The operator of a plastering robot stands behind it, reads its screen and pushes it by two handles; this hood carries all of that. It stands on a deck 848 mm above the floor, whose flat part is 400 mm wide, between two side plates, and a cover closes its front 166 mm from its rear edge. The cover's two M4 screws go down through the hood's top into nuts under the cover's flange, 12 mm behind the front edge, 165 mm either side of centre. To be mounted: a 7 inch screen with a 192 × 138 mm cut-out and a 200 × 147 mm bezel, six 22 mm devices with 25 mm bezels, and two handles with M6 threads 150 mm apart, each screwed on through a steel strip, 50 × 176 mm and 4 mm thick, that lies behind the sheet and spreads the load. Each handle passes on roughly 90 N. Rain and mortar splashes fall on it. Plan for 200 a year.

A standing operator looks down at the screen, so the face slopes at 45°, with its middle about 960 mm above the floor. One 1.5 mm DC01 sheet with two bends gives a 42 mm riser, a slope about 200 mm long and a 24 mm top for the cover's screws. There is no seam across the face.

The sheet is 391 mm wide, which leaves room for the side plates on the 400 mm flat. The screen takes the middle. Three devices stand on each side of it, 122 mm from the centre and 50 mm apart, so the bezels clear the screen's by 9.5 mm. The handles go outermost, at 165 mm, near the side plates that stiffen the sheet.

Every opening is laser cut before bending: 22.3 mm for the devices, 6.6 mm for the handles and 4.5 mm for the cover. The hood is then welded and powder coated.

The model, in CadQuery:

```python
"""Console hood. About the middle of its rear lower edge."""

import math

import cadquery as cq

CLEAR = {3: 3.4, 4: 4.5, 5: 5.5, 6: 6.6, 8: 9, 10: 11, 12: 13}
SHEET = 1.5  # bent at an inner radius of one thickness
HOOD_W = 394
HOOD_RISER = 42
HOOD_RISE = 142
HOOD_TOP = 24
HOOD_L, HOOD_H, HOOD_ANGLE = HOOD_RISE + HOOD_TOP, HOOD_RISER + HOOD_RISE, 45
HOOD_SCREW_X, HOOD_SCREW_Y = 12, 165
SCREEN_CUT = (192, 138)
SCREEN_S = 100
BUTTON_D, BUTTON_Y, BUTTON_S = 22, 122, (50, 100, 150)  # IEC 60947 22 mm holes
HANDLE_PITCH = 150
HANDLE_Y = 165
BUTTON_PLACES = [(-BUTTON_Y, s) for s in BUTTON_S] + [(BUTTON_Y, s) for s in reversed(BUTTON_S)]
HANDLE_BOLTS = [(u * HANDLE_Y, SCREEN_S + v * HANDLE_PITCH / 2) for u in (-1, 1) for v in (-1, 1)]
SLOPE = math.radians(HOOD_ANGLE)
# the console's slope: x to the right, y up the slope
DESK = cq.Plane(origin=(0, 0, HOOD_RISER), xDir=(0, -1, 0), normal=(-math.sin(SLOPE), 0, math.cos(SLOPE)))


def bend(x, z):
    """Selects the edge along y at a corner of the section."""
    return cq.selectors.NearestToPointSelector((x, 0, z))


HOOD_LINE = [(HOOD_L, HOOD_H), (HOOD_RISE, HOOD_H), (0, HOOD_RISER), (0, 0)]
MITRE = SHEET * math.tan(SLOPE / 2)
HOOD_INSIDE = [
    (SHEET, 0),
    (SHEET, HOOD_RISER - MITRE),
    (HOOD_RISE + MITRE, HOOD_H - SHEET),
    (HOOD_L, HOOD_H - SHEET),
]
HOOD_IN = HOOD_W - 2 * SHEET
HOOD_SCREWS = [(-HOOD_SCREW_X, v * HOOD_SCREW_Y) for v in (-1, 1)]

hood = (
    cq.Workplane("XZ")
    .polyline(HOOD_LINE + HOOD_INSIDE)
    .close()
    .extrude(HOOD_IN / 2, both=True)
    .edges(bend(*HOOD_LINE[1]) + bend(*HOOD_LINE[2]))
    .fillet(2 * SHEET)
    .edges(bend(*HOOD_INSIDE[1]) + bend(*HOOD_INSIDE[2]))
    .fillet(SHEET)
)

screen = cq.Sketch().rect(*SCREEN_CUT).vertices().fillet(1)
openings = (
    cq.Workplane(DESK)
    .placeSketch(screen.moved(cq.Location((0, SCREEN_S, 0))))
    .extrude(-SHEET)
)
buttons = cq.Workplane(DESK).pushPoints(BUTTON_PLACES).circle(BUTTON_D / 2 + 0.15).extrude(-SHEET)
handle_bolts = cq.Workplane(DESK).pushPoints(HANDLE_BOLTS).circle(CLEAR[6] / 2).extrude(-SHEET)
screws = (
    cq.Workplane("XY", origin=(HOOD_L, 0, HOOD_H))
    .pushPoints(HOOD_SCREWS)
    .circle(CLEAR[4] / 2)
    .extrude(-SHEET)
)

result = hood.cut(openings).cut(buttons).cut(handle_bolts).cut(screws)
```
